An inlet filter has to hang on the flat front of a steel column and come off for cleaning.

- Filter: a round plastic housing of 156 mm, upright, about 1.2 kg. Its axis is 95 mm from the column's face.
- A worm-drive steel band, 20 x 0.8 mm, goes round the housing and must hold it to your part.
- The housing's wall is smooth from 24 mm below the band's centre to 73 mm above it.
- The column has two tapped M6 holes, 32 mm apart, one above the other, centred on the band.
- A heavy suction hose pulls at the filter, say 100 N in any direction.
- Dusty hall, quantity 150 a year.

A round body is steady on two parallel edges, so I fold a channel and let the housing lie on the edges of its flanges. It is 3 mm S235, laser cut with one bend on each side.

The channel is 80 mm wide. On a 156 mm circle, the flanges' inner edges then touch where the wall is 26.3 mm from the column, and that sets their depth. The housing's back stays 17 mm off the column, which leaves 8 mm over the heads of the M6 screws.

Each flange has a slot of 21 x 3 mm, 12 mm out from the column. The band runs through both, behind the edges, and pulls the filter onto them. Slackening one screw frees it.

At 46 mm high, the channel just fits above the housing's rib and keeps the filter from nodding when the hose pulls.

The model, in CadQuery:

```python
"""Filter bracket. A channel: the filter lies on its edges, and the band runs through its slots.

Drawn on its back: the column's face is z = 0, y points up, and the band's centre is at y = 0.
"""

import math
import cadquery as cq

FILTER_D = 156
BAND_W = 20
BRACKET_W, BRACKET_H, BRACKET_T, BRACKET_PITCH, BRACKET_SLOT, FILTER_GAP = 80, 46, 3, 32, 15, 17
BRACKET_D = FILTER_GAP + FILTER_D / 2 - math.sqrt((FILTER_D / 2) ** 2 - (BRACKET_W / 2 - BRACKET_T) ** 2)
HIGH = (True, True, False)

inside = (
    cq.Workplane("XY", origin=(0, 0, BRACKET_T))
    .box(BRACKET_W - 2 * BRACKET_T, 2 * BRACKET_H, BRACKET_D, centered=HIGH)
    .edges("|Y and <Z")
    .fillet(BRACKET_T)
)
slot = cq.Workplane("XY", origin=(0, 0, BRACKET_SLOT - BRACKET_T)).box(
    2 * BRACKET_W, BAND_W + 1, BRACKET_T, centered=HIGH
)

result = (
    cq.Workplane("XY")
    .box(BRACKET_W, BRACKET_H, BRACKET_D, centered=HIGH)
    .edges("|Y and <Z")
    .fillet(2 * BRACKET_T)
    .cut(inside)
    .cut(slot)
    .faces("<Z")
    .workplane(origin=(0, 0, 0))
    .pushPoints([(0, -BRACKET_PITCH / 2), (0, BRACKET_PITCH / 2)])
    .hole(2 * 3.3)
)
```
